- Curved track for a welding carriage. Two lie end to end round an upright shell.
- Datum: joint line at one end, and mid-height. Lengths run along the strip's middle, at 366 mm radius.
- Supports touch the inner face at radius 365.25. M4 screws sit 12 mm above and below mid-height, at 12, 150, 300, 450, 553 and 577 mm.
- A 5 mm dowel at 12 mm, mid-height, ties it to the next rail; tooth pitch continues across the joint.
- In store it hangs by a 4.5 mm hole at 577 mm, mid-height.
- Two sprockets, module 2.5, 18 teeth, 5 mm wide, run 28 mm above and below mid-height. Their pitch circle rolls on the outer face; teeth are 3.43 mm thick there.
- Plain discs roll 32.9 to 35.1 mm from mid-height.
- Roller grooves, 1.65 mm wide, grip edges 84 mm apart.
- Joining tongues behind it take 2 mm rivets at 7.85 and 15.7 mm, 35 mm from mid-height.
- Loads: 750 N pull, 404 N drive, 200 N a roller. Spatter.
- 600 a year.

The strip has to be track, rack and tension band at once. Spring steel 301, 1.5 mm thick, fits the 1.65 mm grooves and resists rust and spatter. It is laser-cut flat, then rolled to radius.

Each row has 75 slots at 7.854 mm, the sprockets' pitch. Each end stops 0.1 mm short of the pitch line, so two rails can meet without upsetting the pitch. Slots are 3.8 mm wide, 0.37 mm more than the tooth, and 12 mm long across the rail. They end 34 mm from mid-height, which leaves the discs 1.1 mm of unbroken track and the rollers 8 mm of solid edge.

Rivet holes are countersunk so that the discs pass over flush heads. The dowel hole is 5.1 mm; the screw holes, at 4.5 mm, only clamp.

The weakest section runs through slots, screws and dowel: (84 - 24 - 9 - 5.1) x 1.5 = 69 mm². At 750 N it sees 11 MPa.

CAD program (CadQuery, mm):

```python
"""Rail. Hard strip, drawn as it lies round the shell, from its joint end.

The origin is on the shell's axis at mid-height; the joint line lies toward -Y."""

import math
import cadquery as cq

CLEARANCE = {2: 2.4, 2.5: 2.9, 3: 3.4, 4: 4.5, 5: 5.5}
RAIL_W = 84
RAIL_T = 1.5
RAIL_R = 366  # to the middle of the strip
RAIL_MODULE = 2.5
SLOT_PITCH = math.pi * RAIL_MODULE
SLOTS, SLOT_L, SLOT_W, SLOT_Z = 75, 12, 3.8, 28
RAIL_L = SLOTS * SLOT_PITCH
RAIL_GAP = 0.1  # each end stops this short of the pitch line
POST_Z = 12
SCREW_PAIR = 12  # screws sit this far from the joint line, and to each side of END_STATION
RAIL_HOLE_D = CLEARANCE[4]  # for M4, ISO 273 medium
JOINT_DOWEL_HOLE = 5.1
TONGUE_Z = 35
RIVET_HOLE = 2.1
RIVET_HEAD = 3.5
RIVET_STATIONS = (SLOT_PITCH, 2 * SLOT_PITCH)
BLOCK_STEP = 150
BLOCK_STATIONS = [BLOCK_STEP, 2 * BLOCK_STEP, 3 * BLOCK_STEP]  # along a rail, from the joint
END_STATION = RAIL_L - 2 * SCREW_PAIR
RAIL_HOLES = [SCREW_PAIR, *BLOCK_STATIONS, END_STATION - SCREW_PAIR, END_STATION + SCREW_PAIR]
RAIL_EYE = RAIL_HOLES[-1], 0  # the strip hangs by this hole in store


def across(station):
    """A workplane facing outward, half a thickness clear of the rail's outer face."""
    turn = station / RAIL_R
    way = cq.Vector(math.sin(turn), -math.cos(turn), 0)
    along = cq.Vector(math.cos(turn), math.sin(turn), 0)
    return cq.Workplane(cq.Plane(way * (RAIL_R + RAIL_T), along, way))


def rivet(station, z):
    """A countersunk rivet's cutter, turned about the outward direction."""
    face = across(station).plane
    mouth = face.toWorldCoords((0, z, -RAIL_T / 2))
    return (
        cq.Workplane(cq.Plane(mouth, face.yDir, face.xDir))
        .polyline(
            [
                (0, RAIL_T),
                (RIVET_HEAD / 2 + RAIL_T, RAIL_T),
                (RIVET_HOLE / 2, (RIVET_HOLE - RIVET_HEAD) / 2),
                (RIVET_HOLE / 2, -2 * RAIL_T),
                (0, -2 * RAIL_T),
            ]
        )
        .close()
        .revolve(360, (0, 0, 0), (0, 1, 0))
    )


sweep_angle = math.degrees((RAIL_L - 2 * RAIL_GAP) / RAIL_R)
rail = (
    cq.Workplane("YZ")
    .moveTo(-RAIL_R, 0)
    .rect(RAIL_T, RAIL_W)
    .revolve(sweep_angle, (0, 0, 0), (0, 1, 0))
    .rotate((0, 0, 0), (0, 0, 1), math.degrees(RAIL_GAP / RAIL_R))
)

for s in RIVET_STATIONS:
    for z in (-TONGUE_Z, TONGUE_Z):
        rail = rail.cut(rivet(s, z), clean=False)

slots = cq.Workplane()
for k in range(SLOTS):
    slots.add(
        across((k + 0.5) * SLOT_PITCH)
        .pushPoints([(0, -SLOT_Z), (0, SLOT_Z)])
        .slot2D(SLOT_L, SLOT_W, 90)
        .extrude(-2 * RAIL_T)
    )
rail = rail.cut(slots, clean=False)

for s in RAIL_HOLES:
    rail = (
        rail.copyWorkplane(across(s))
        .pushPoints([(0, -POST_Z), (0, POST_Z)])
        .hole(RAIL_HOLE_D, 2 * RAIL_T, clean=False)
    )
rail = (
    rail.copyWorkplane(across(RAIL_EYE[0]))
    .pushPoints([(0, RAIL_EYE[1])])
    .hole(RAIL_HOLE_D, 2 * RAIL_T, clean=False)
)
rail = (
    rail.copyWorkplane(across(SCREW_PAIR))
    .pushPoints([(0, 0)])
    .hole(JOINT_DOWEL_HOLE, 2 * RAIL_T, clean=False)
)

result = rail
```
